From a robot's tool flange to a gripper's cross bar: that is the gap to bridge. Origin is the flange's centre, v toward the bar.

The flange is ISO 9409-1-40-4-M6: 50 mm across, four M6 threads on a 40 mm circle at 45°. A turned plug with a 20 mm shank centres the piece in the flange's recess, and a pin with a 4 mm shank at (0, 20) sets its angle. Both stay with this piece when the gripper is changed.

The bar, 30 mm wide, lies on the far side along v = 235, and reaches from u = −21 to 194. Its two M6 screws come from outside at (±12, 235), and two 4 mm pins at (0, 226) and (0, 244) locate it.

With the wrist bent square, the forearm's roll drive can bend it out of its plane with 98 N·m, and each gram is lost payload. Yearly quantity 300.

A flat bar in 6061 does it, cut from 10 mm plate by laser. At the flange it is 52 mm wide, of which the nearer pair of screw holes leaves 52 − 2 × 6.6 = 38.8 mm. There 98 N·m gives 98,000 / (38.8 × 10² / 6) = 152 MPa, a little over half of the 276 MPa at which 6061-T6 yields. From v = 40 it tapers to 42 mm at the end, where the moment is smaller, and ends 16 mm beyond the bar's screws. It weighs about 0.35 kg.

Ten millimetres also suit the threads: the bar's M6 screws are tapped straight into the plate, so no nuts are needed. At the flange, four 6.6 mm holes let the screws through.

Position comes from fits, not from screws. The 20 mm hole is reamed for the plug. The holes for the 4 mm pins are reamed 0.02 mm under size, so the pins stay in this piece. The two at the bar are blind, 5.5 mm deep, and half of each pin stands out. All holes are drilled in one jig, which keeps flange and bar square to each other.

The part in OpenSCAD (millimetres):

```openscad
// Tool arm.

$fn = 96;

GRIP = 0.02;  // of a dowel or a bush in its seat
CLEAR_6 = 6.6;
DOWEL_LENGTH = 10;
DOWEL_ROOM = 0.5;  // half of a dowel goes into each piece
PIN_STEP = 2;
TOOL_T = 10;
TOOL_REACH = 235;
BAR_SPOTS = [[-12, 0], [12, 0]];
BAR_DOWEL_SPOTS = [[0, 9], [0, -9]];

FLANGE_TOOL_SPOTS = ring(4, 40, 45);
FLANGE_PIN_SPOT = [0, 20];
FLANGE_PIN = 6;
FLANGE_BORE = 20;

HALF_WIDTH = 26;
END_HALF_WIDTH = 21;
TAPER_Y = 40;  // the sides run together from here
TOP_Y = TOOL_REACH + 16;
FOOT_R = 12;
SIDE_R = 20;
END_R = 3;

eps = 0.01;

function polar(r, angle) = [r * cos(angle), r * sin(angle)];

function ring(count, circle, first = 0) =
    [for (k = [0 : count - 1]) polar(circle / 2, first + 360 * k / count)];

module outline() {
    lean = atan((HALF_WIDTH - END_HALF_WIDTH) / (TOP_Y - TAPER_Y));
    hull()
        for (side = [0, 1])
            mirror([side, 0]) {
                translate([HALF_WIDTH - FOOT_R, -HALF_WIDTH + FOOT_R])
                    circle(FOOT_R);
                translate([HALF_WIDTH - SIDE_R, TAPER_Y - SIDE_R * tan(lean / 2)])
                    circle(SIDE_R);
                translate([END_HALF_WIDTH - END_R * tan(45 - lean / 2), TOP_Y - END_R])
                    circle(END_R);
            }
}

// Holes that go down into the top face
module holes(spots, d, depth) {
    for (spot = spots)
        translate([spot[0], spot[1], TOOL_T - depth])
            cylinder(d = d, h = depth + eps);
}

difference() {
    linear_extrude(TOOL_T) outline();

    // flange: screws, pin and bore
    holes(FLANGE_TOOL_SPOTS, CLEAR_6, TOOL_T + eps);
    holes([FLANGE_PIN_SPOT], FLANGE_PIN - PIN_STEP - GRIP, TOOL_T + eps);
    holes([[0, 0]], FLANGE_BORE, TOOL_T + eps);

    // bar: tapped holes and blind dowel holes
    translate([0, TOOL_REACH, 0]) {
        holes(BAR_SPOTS, 6, TOOL_T + eps);
        holes(BAR_DOWEL_SPOTS, 4 - GRIP, DOWEL_LENGTH / 2 + DOWEL_ROOM);
    }
}
```
